We need a cover for the controller of a walking robot, lifted off by hand whenever a pupil changes a plug. Take z = 0 on the deck's top, x forward; the deck's top is twelve-sided, 108.6 mm across flats.

The deck has four catch holes whose outer edges lie 51.3 mm from the middle. Those at front and rear are 9.2 mm wide, those at the sides 7.2. The catching edges are 9 mm below the deck's top. The cover must fit only the right way round, or with front and rear swapped.

Under it, plugs stand to z = 24 and their leads arch to about z = 40. Fourteen flat leads of 3.6 x 1.2 mm and one of 6.6 x 1.1 come in at deck level from all round. A barrel passes overhead; aimed lowest, its underside comes down to z = 56 at x = 14 and to 54 at x = 27, so stay below that. Behind the deck a post 21 mm wide rises past the cover, its face at x = -57.7. The top must accept one module tab: 14.4 mm square, 2.5 high, neck 11.6, with a 5.6 mm button. Yearly need: 2,000.

The leads' arch at 40 mm and a clip slot on top lead to a height of 54 mm; under the slot's floor the inside still reaches 50 mm. The barrel at its lowest clears the cap by about 2 mm. I mould it in ABS, because the hooks and the slot's floor have to bend.

Four hooks, 1.7 mm thick, reach 9 mm down to the catches with barbs of 0.7 mm. They bend by 0.6 mm, a strain of nearly 2%. The front and rear pair is 9 mm wide and can't enter the 7.2 mm side holes, so a cover turned by a quarter is refused. Notches under the hem at front and rear are 11 mm wide and 1 mm high. The one in front takes a fingernail; the post, 4.4 mm behind the hem, bars the other, which serves when the cover is swapped round.

Four gaps in the hem, 39 mm wide and 6 high, let the leads in from all sides. The shell has twelve-sided tiers and a round cap. The top slot is open at both ends, and its floor is a leaf held at both ends, cut free by slits that the core forms. Slides form the slot and the barbs.

CAD program (CadQuery, mm):

```python
"""Dome. Faceted dome with a round cap, a slot on top, a raised hem and four hooks that click into the deck."""

import math
import cadquery as cq

DRAFT = 0.6
WALL = 2.2
GAP = 0.2  # between the faces of two clipped pieces; their seats close it
TAB, TAB_NECK, TAB_HIGH, TAB_LAND, TAB_BEVEL = 14.4, 11.6, 2.5, 0.9, 0.25
FLANK_ANGLE = 20  # from the face: so flat that a load doesn't wedge the lips apart
CLIP_PLAY, FLANK_PLAY = 0.1, 0.05  # a side; under the head, where crush ribs on the tab take it up
SEAT = 16
CATCH_D = 5.6
TRACK_DEEP, RAMP_FROM, RAMP_TO = 0.5, 3.2, 5  # the button runs in free, and up a ramp to its hole
LEAF_WIDE, SLIT = TAB_NECK + 2 * CLIP_PLAY, (TAB - TAB_NECK) / 2 - TAB_BEVEL
LEAF_THICK = 1.6
RIM_SLOTS = 12
DOME_TIERS = [(52, 0), (51.2, 15), (47, 28), (40, 39.3), (26.7, 54)]
DOME_INSIDE = [(49.4, 0), (47.8, 14.4), (43.8, 26.7), (37.2, 37.4), (28.8, 46.4), (20.6, 50.6)]
DOME_CAP_R, DOME_CAP_SLOPE, DOME_HIGH, FACET_CORNER = 22.5, 27, 54, 8
HEM, HEM_LOW, HEM_HIGH, HEM_STEP_Y = 53.3, 8, 13, 20
INDENT_ANGLES, INDENT_WIDE, INDENT_HIGH = (46, 134, 226, 314), 39, 6
HOOK_R = 51.2
HOOK_THICK = 1.7
HOOK_LONG = 9
HOOK_BARB = 0.7
HOOKS = [(0, 9), (90, 7)]  # angle and width of each pair: the narrow holes at the sides refuse a dome that is turned
PRY_NOTCH = (11, 1)


def lean(height, angle=DRAFT):
    """How far a drafted wall leans over that height."""
    return height * math.tan(math.radians(angle))


def flank(x):
    """The height of the tab's flank at x from its middle."""
    return TAB_HIGH - TAB_LAND - lean(TAB / 2 - x, FLANK_ANGLE)


def dovetail(play=0.0, lift=0.0, root=0.6):
    """The clip's section: a neck that flares to a bevelled head. A slot has play at its sides and floor and lift under the head."""
    neck, head, top = TAB_NECK / 2 + play, TAB / 2 + play, TAB_HIGH + play
    half = [(neck, -root), (neck, flank(neck) - lift), (head, flank(head) - lift), (head, top - TAB_BEVEL), (head - TAB_BEVEL, top)]
    return [*half, *[(-x, z) for x, z in half[::-1]]]


FLOOR_DEEP = TAB_HIGH + CLIP_PLAY - GAP
SUNK_FLOOR = FLOOR_DEEP + TRACK_DEEP


def track(end):
    """The button's way in from a mouth at x = end, and the ramp at which it bends the leaf."""
    return (
        cq.Workplane("XZ", origin=(0, 0, DOME_HIGH))
        .polyline([(RAMP_FROM, -FLOOR_DEEP), (RAMP_TO, -SUNK_FLOOR), (end, -SUNK_FLOOR), (end, -FLOOR_DEEP)])
        .close()
        .extrude(LEAF_WIDE / 2, both=True)
    )


def slits(length):
    """What cuts a leaf free in the slot's floor, along both its sides."""
    return (
        cq.Workplane("XY", origin=(0, 0, DOME_HIGH - FLOOR_DEEP))
        .rarray(1, LEAF_WIDE + SLIT, 1, 2)
        .rect(length, SLIT)
        .extrude(-LEAF_THICK)
    )


def catch_hole(deep):
    """The hole in the slot's floor that the button clicks into."""
    return cq.Workplane("XY", origin=(0, 0, DOME_HIGH - FLOOR_DEEP - deep)).circle(CATCH_D / 2).extrude(deep + 0.5)


def twelve_sides(flats):
    """A twelve-sided outline with round corners and a flat to the front."""
    corner_r = flats / math.cos(math.pi / RIM_SLOTS)
    return cq.Sketch().regularPolygon(corner_r, RIM_SLOTS, 180 / RIM_SLOTS).vertices().fillet(FACET_CORNER).reset()


def layers(rows):
    """A twelve-sided solid through (across the flats from the middle, height) rows."""
    outlines = [twelve_sides(flats).moved(cq.Location((0, 0, z))) for flats, z in rows]
    return cq.Workplane("XY").placeSketch(*outlines).loft(ruled=True)


DOME_LEAF = 32  # the leaf is held at both ends


def dome_slot(end):
    """Open at both ends."""
    section = [(y, GAP - z) for y, z in dovetail(CLIP_PLAY, FLANK_PLAY, root=2)]
    way_in = track(end)
    return (
        cq.Workplane("YZ", origin=(0, 0, DOME_HIGH))
        .polyline(section)
        .close()
        .extrude(end, both=True)
        .union(way_in)
        .union(way_in.rotate((0, 0, 0), (0, 0, 1), 180))
    )


def dome_room():
    """All that the dome's core forms: the inside, the slits beside the slot's leaf and the indents for the leads."""
    under_slot = (  # the wall steps down under the slot
        cq.Workplane("XY", origin=(0, 0, DOME_HIGH))
        .rect(2 * DOME_CAP_R + 24, TAB + 2 * WALL + 1)
        .extrude(-FLOOR_DEEP - LEAF_THICK, taper=5)
    )
    room = layers(DOME_INSIDE).cut(under_slot).union(slits(DOME_LEAF))
    top = INDENT_WIDE / 2 - INDENT_HIGH / math.tan(math.radians(55))
    indent = (
        cq.Workplane("YZ", origin=(HEM - 12, 0, 0))
        .polyline([(-INDENT_WIDE / 2, 0), (INDENT_WIDE / 2, 0), (top, INDENT_HIGH), (-top, INDENT_HIGH)])
        .close()
        .extrude(14)
    )
    for angle in INDENT_ANGLES:
        room = room.union(indent.rotate((0, 0, 0), (0, 0, 1), angle))
    return room


def pry_notches():
    """Under the hem at front and rear, for a fingernail."""
    deep = HEM - HOOK_R + 1
    return cq.Workplane("XY").polarArray(HOOK_R + deep / 2, 0, 360, 2).rect(deep, PRY_NOTCH[0]).extrude(PRY_NOTCH[1])


def hook(wide):
    """A hook at the +x side, with its barb outward."""
    root = HOOK_R - lean(HOOK_LONG) - 0.1
    barb = (
        cq.Workplane("XZ")
        .polyline([
            (root, 0.25 - HOOK_LONG), (root - 0.5, 0.25 - HOOK_LONG), (root - 0.5, -HOOK_LONG - 2.6), (root, -HOOK_LONG - 2.6),
            (HOOK_R + HOOK_BARB, -HOOK_LONG - 0.9), (HOOK_R + HOOK_BARB, -HOOK_LONG - 0.45),
        ])
        .close()
        .extrude(wide / 2 - 0.3, both=True)
    )
    return (
        cq.Workplane("XY", origin=(HOOK_R - HOOK_THICK / 2, 0, 0))
        .rect(HOOK_THICK, wide)
        .extrude(-HOOK_LONG - 2.6, taper=DRAFT)
        .union(barb)
    )


cap = cq.Solid.makeCone(DOME_CAP_R + DOME_HIGH / math.tan(math.radians(DOME_CAP_SLOPE)), DOME_CAP_R, DOME_HIGH)
low, high = (layers([(HEM, 0), (HEM - lean(top, 1.5), top), (HEM - 3, top + 2)]) for top in (HEM_LOW, HEM_HIGH))
step = (  # the hem is lower at front and rear
    cq.Workplane("YZ")
    .polyline([(9 - HEM_STEP_Y, -1), (HEM_STEP_Y - 9, -1), (HEM_STEP_Y + 9, HEM_HIGH + 6), (-HEM_STEP_Y - 9, HEM_HIGH + 6)])
    .close()
    .extrude(2 * HEM, both=True)
)
seat = cq.Workplane("XY", origin=(0, 0, DOME_HIGH - 0.4)).rect(SEAT, SEAT).extrude(0.4 + GAP / 2)

dome = (
    layers(DOME_TIERS)
    .intersect(cap)
    .union(low)
    .union(high.cut(step))
    .union(seat)
    .cut(dome_room())
    .cut(pry_notches())
    .cut(dome_slot(DOME_CAP_R + 10))
    .cut(catch_hole(TRACK_DEEP))
)
for angle, wide in HOOKS:
    for turn in (angle, angle + 180):
        dome = dome.union(hook(wide).rotate((0, 0, 0), (0, 0, 1), turn))

result = dome
```
